The cover closes the front and both sides of a mains electronics cabinet on a surgical stand. Sizes run from the middle of the cabinet's rear plane, heights from the room's floor. Below, at 387 mm, it meets a cap 273 mm wide and 230 mm deep with R 15 front corners; above, a console begins at 887 mm. The chassis inside is 270.6 mm wide, with M4 threads in its sides 13 mm forward, at 440, 635 and 830 mm. A 120 mm fan with holes 105 mm apart blows in through the right side, 120 mm forward at 520 mm, moving 55 m³/h. A switch panel, 124 × 43 mm, sits in front at 52.5 mm right, 413 mm high, with screws 112 mm apart. No 12 mm ball may enter, and the cover must be earthed. Thirty a year.

One sheet bent to a U covers three sides without a seam in front. I use 1.2 mm DC01 steel, laser cut and rolled at two corners to the cap's R 15. The 273 mm width then fits exactly over the 270.6 mm chassis, and six M4 screws hold it. It ends 1 mm below the console.

Air enters and leaves through slots of 4 × 34 mm, too narrow for the 12 mm ball. The 37 slots at the fan open 49 cm², so 55 m³/h pass at about 3 m/s. Another 46 near the top let the warm air out on the same side.

A 98 × 35 mm window lies behind the switch panel, whose screws go into clinch nuts. A 4 mm hole in the left side takes the earth stud.

The bent cover is too large to tumble. So the blank, about 720 × 499 mm, goes flat through a brush deburring machine before it is rolled, once for each face; that breaks the edges all round and in the slots. The three holes for clinch nuts and earth stud are punched after it, still in the flat, because clinching needs their edges whole.

The model, in CadQuery:

```python
"""Cabinet cover."""

import cadquery as cq

CLEARANCE = {3: 3.4, 4: 4.5, 5: 5.5, 6: 6.6, 8: 9, 10: 11, 12: 13.5}
CABINET_X, CABINET_Y, CABINET_Z, CABINET_R, CABINET_T = (14, 287), (-330, -100), (372, 886), 15, 1.2
CAP_H = 15
SWITCH_PANEL_AT = (203, 413)
SWITCH_WINDOW = (98, 35, 3)
CLINCH_HOLE = 4.2
CABINET_FAN, CABINET_FAN_AT = (120, 25, 105), (-120, 520)  # it blows 55 m3/h in through the far side, which carry 200 W off at 11 K
LOUVRE, LOUVRE_PITCH, OUTLET_Z = (4, 34), (7, 37), 830

CABINET_W, CABINET_DEPTH = CABINET_X[1] - CABINET_X[0], CABINET_Y[1] - CABINET_Y[0]
CABINET = (sum(CABINET_X) / 2, CABINET_Y[1], 0)
CABINET_FLOOR = CABINET_Z[0] + CAP_H
SWITCH_PANEL_PLACE = (SWITCH_PANEL_AT[0] - CABINET[0], -CABINET_DEPTH, SWITCH_PANEL_AT[1])
EARTH_STUD, EARTH_STUD_D = (-290 - CABINET[1], 470), 4
CABINET_SCREWS = [(-13, z) for z in (440, 635, 830)]


def channel(width, depth, height, r, t):
    """A sheet bent to a U, open toward +Y; its outside corners have radius r."""
    outer, inner = (
        cq.Workplane("XY", origin=(0, inset, 0))
        .box(width - 2 * inset, depth - inset, height, centered=(True, False, False))
        .edges("|Z and <Y")
        .fillet(r - inset)
        for inset in (0, t)
    )
    return outer.cut(inner)


LOUVRES = [(CABINET_FAN_AT[0] + k * LOUVRE_PITCH[0], z + row * LOUVRE_PITCH[1]) for z, row, half in
           ((CABINET_FAN_AT[1], -1, 5), (CABINET_FAN_AT[1], 0, 7), (CABINET_FAN_AT[1], 1, 5), (OUTLET_Z, -0.5, 11), (OUTLET_Z, 0.5, 11)) for k in range(-half, half + 1)]

cover = channel(CABINET_W, CABINET_DEPTH, CABINET_Z[1] - CABINET_FLOOR, CABINET_R, CABINET_T).translate((0, -CABINET_DEPTH, CABINET_FLOOR))

# front: the switch window and its clinch holes
front = cq.Workplane("XZ", origin=SWITCH_PANEL_PLACE)
window = front.rect(*SWITCH_WINDOW[:2]).extrude(-CABINET_T).edges("|Y").fillet(SWITCH_WINDOW[2])
clinch_holes = front.pushPoints([(-56, 0), (56, 0)]).circle(CLINCH_HOLE / 2).extrude(-CABINET_T)
cover = cover.cut(window).cut(clinch_holes)

# fan side: louvres and fan screws
fan_side = cq.Workplane("YZ", origin=(CABINET_W / 2, 0, 0))
louvres = fan_side.pushPoints(LOUVRES).slot2D(LOUVRE[1], LOUVRE[0], 90).extrude(-CABINET_T)
fan_holes = (
    fan_side.center(*CABINET_FAN_AT)
    .rarray(CABINET_FAN[2], CABINET_FAN[2], 2, 2)
    .circle(CLEARANCE[4] / 2)
    .extrude(-CABINET_T)
)
cover = cover.cut(louvres).cut(fan_holes)

# cabinet screws, through both sides
screw_holes = cq.Workplane("YZ").pushPoints(CABINET_SCREWS).circle(CLEARANCE[4] / 2).extrude(CABINET_W, both=True)
cover = cover.cut(screw_holes)

# earth stud
stud_hole = (
    cq.Workplane("YZ", origin=(-CABINET_W / 2, 0, 0))
    .pushPoints([EARTH_STUD])
    .circle(EARTH_STUD_D / 2)
    .extrude(CABINET_T)
)
cover = cover.cut(stud_hole)

result = cover
```
